A claw's fingers stay parallel because each is steered by links as long as its driving crank. Design that link.

- It joins two brass journals of 4.46 mm diameter, 31.5 mm apart: one fixed, one on the finger. It swings about 63 degrees.
- The link length along each journal is 2 mm; running play is allowed for beside it.
- The opposite finger's link turns in the same plane, on a fixed journal 10 mm away, and must not touch.
- Load along the link is up to 11 N, either way.
- Slack at the pivots shows directly as wobble at the fingertips.
- Dry indoor use, no regular oiling.

Each claw has four, which makes 4,000 a year.

Length and pivot fit decide whether the finger stays parallel; strength hardly matters. A flat bar of 2 mm 5052 is laser-cut and its two eyes are reamed to 4.5 mm in a jig. That fixes the 31.5 mm centres and leaves only 0.04 mm on the journals, which a laser-cut hole would not hold.

The ends are 8.6 mm across. Beside a twin on the journal 10 mm away they leave 1.4 mm, and there are still 2 mm of metal round each eye. Between them the bar narrows to 6 mm, with 3 mm fillets at the necks.

At 11 N, the 8.2 mm² beside an eye carries 1.3 MPa, and the pressure on the journal is 11 / (4.5 x 2) = 1.2 MPa. Aluminium on brass can run dry at that. The link is tumbled, which takes the burrs off its edges.

The model, in build123d:

```python
"""Guide link."""

from build123d import *

SHEET = 2
CRANK_L = 31.5
GUIDE_W = 6
GUIDE_END_R = 4.3
EYE_D = 4.5


def discs(places, d):
    """Round holes of one size, as a sketch."""
    with BuildSketch() as s:
        with Locations(*places):
            Circle(d / 2)
    return s.sketch


CUT = Mode.SUBTRACT

with BuildPart() as p:
    with BuildSketch() as s:
        Rectangle(CRANK_L, GUIDE_W, align=(Align.MIN, Align.CENTER))
        add(discs([(0, 0), (CRANK_L, 0)], 2 * GUIDE_END_R))
        fillet(s.vertices().filter_by(lambda v: abs(abs(v.Y) - GUIDE_W / 2) < 0.01), 3)
        add(discs([(0, 0), (CRANK_L, 0)], EYE_D), mode=CUT)
    extrude(amount=SHEET)

result = p.part
```
